- Guides air from a drone's open nose to its circuit boards, steadies a small projector, and stops the camera's downward tilt.
- Datum: frame centre, y forward; z from the top of the floor plate.
- Metal side plates: inner faces at x = ±11.3. Their feet reach in to x = ±9.3 between y = 40.3 and 48.5, 4 mm high. Their rear edges lie between y = 37.7 and 42, with arms that reach farther back above z = 24.5. Each plate has an opening from its rear edge to y = 57, from z = 4 up to a slanting edge that falls from z = 19 at the rear to z = 8 at the front. The side plates slide in from the sides after this part is fitted.
- Projector on the floor at y = 54, held by two M2 screws from below: 18.6 wide, 10 long, 12 high, with an M2 thread in each side at z = 6.8.
- At its lowest tilt the camera's back passes through y = 71.9 at z = 7.5, leaning by 15°.
- A roof lies at z = 30.
- Outdoor air with dust; knocks from crashes.
- 1,000 a year.

Two side walls, cross-pieces at different heights and openings in the sides would need a mould with several slides. At 1,000 a year I print it in PA12 powder.

The walls are 1.5 mm thick and 19 mm apart, so the projector has 0.2 mm of play a side. Outside they leave 0.3 mm to the metal plates. Each wall is notched 4.3 mm high above the feet, so the plates can slide in.

A bridge crosses 0.2 mm above the projector and ties the walls together. An M2 screw on each side goes into the projector, so the duct needs no fixing to the floor.

Farther forward a 1.5 mm web spans the walls at z = 6. Its front edge lies at y = 71.9, where the camera's back meets it at 15°. At the rear each wall has a lip 3 mm proud, behind the metal plate's edge. Three louvres are cut in each wall. They and the heads of the M2 screws lie within the openings of the metal plates.

The model, in build123d:

```python
"""Nose duct. The top of the floor plate is at z = 17 here (FLOOR_Z), not at 0."""

from build123d import *

PLATE_T = 3
ARM_T = 8
BOTTOM_Z = 3
ARM_Z = BOTTOM_Z + PLATE_T
MID_Z = ARM_Z + ARM_T
FLOOR_Z = MID_Z + PLATE_T
M2_CLEAR = 2.3
PRINT_PLAY = 0.2  # a side, in the seats of sintered pieces
CHEEK_T = 3
PROJECTOR_Y = 54
PROJECTOR = (18.6, 10, 12)
DUCT_SCREW_Z = 23.8
DUCT_WALL, DUCT_SIDE = 1.5, [(34, FLOOR_Z), (39.5, FLOOR_Z), (39.5, 21.3), (49, 21.3), (49, FLOOR_Z), (66, FLOOR_Z), (66, 29), (61.5, 36), (49, 41), (34, 41)]
DUCT_X = PROJECTOR[0] / 2 + PRINT_PLAY + DUCT_WALL
DUCT_FLARE = [(33, FLOOR_Z), (38.5, FLOOR_Z), (36.8, 24), (34.8, 29), (36.5, 39), (33, 41)]
LOUVRES, LOUVRE = ((43, 24), (42, 27.5), (42.5, 31)), (8, 1.4)
TILT_STOP, TILT_STOP_Z = [(5, 71.9), (DUCT_X, 66), (DUCT_X, 63)], 23  # the camera's back meets it at its lowest tilt


def both_sides(half):
    return [*half, *((-x, y) for x, y in reversed(half) if x)]


def outline(points, radius=0):
    """A polygon with rounded corners, facing +z."""
    turning = sum(a[0] * b[1] - b[0] * a[1] for a, b in zip(points, [*points[1:], points[0]]))
    with BuildSketch() as sketch:
        Polygon(*(points if turning > 0 else points[::-1]), align=None)
        if radius:
            fillet(sketch.vertices(), radius)
    return sketch.sketch


ON_FLOOR = (Align.CENTER, Align.CENTER, Align.MIN)

outer, deck = DUCT_X, FLOOR_Z + PROJECTOR[2] + PRINT_PLAY
with BuildPart() as duct:
    extrude(Plane.YZ.offset(outer) * outline(DUCT_SIDE), -DUCT_WALL)
    extrude(Plane.YZ.offset(outer) * outline(DUCT_FLARE), CHEEK_T)
    with BuildSketch(Plane.YZ):
        with Locations(*LOUVRES):
            SlotOverall(*LOUVRE)
        with Locations((PROJECTOR_Y, DUCT_SCREW_Z)):
            Circle(M2_CLEAR / 2)
    extrude(amount=outer, mode=Mode.SUBTRACT)
    mirror(about=Plane.YZ)
    with Locations((0, PROJECTOR_Y, deck)):
        Box(2 * outer, PROJECTOR[1], DUCT_WALL, align=ON_FLOOR)
    extrude(Pos(0, 0, TILT_STOP_Z) * outline(both_sides(TILT_STOP)), DUCT_WALL)

result = duct.part
```
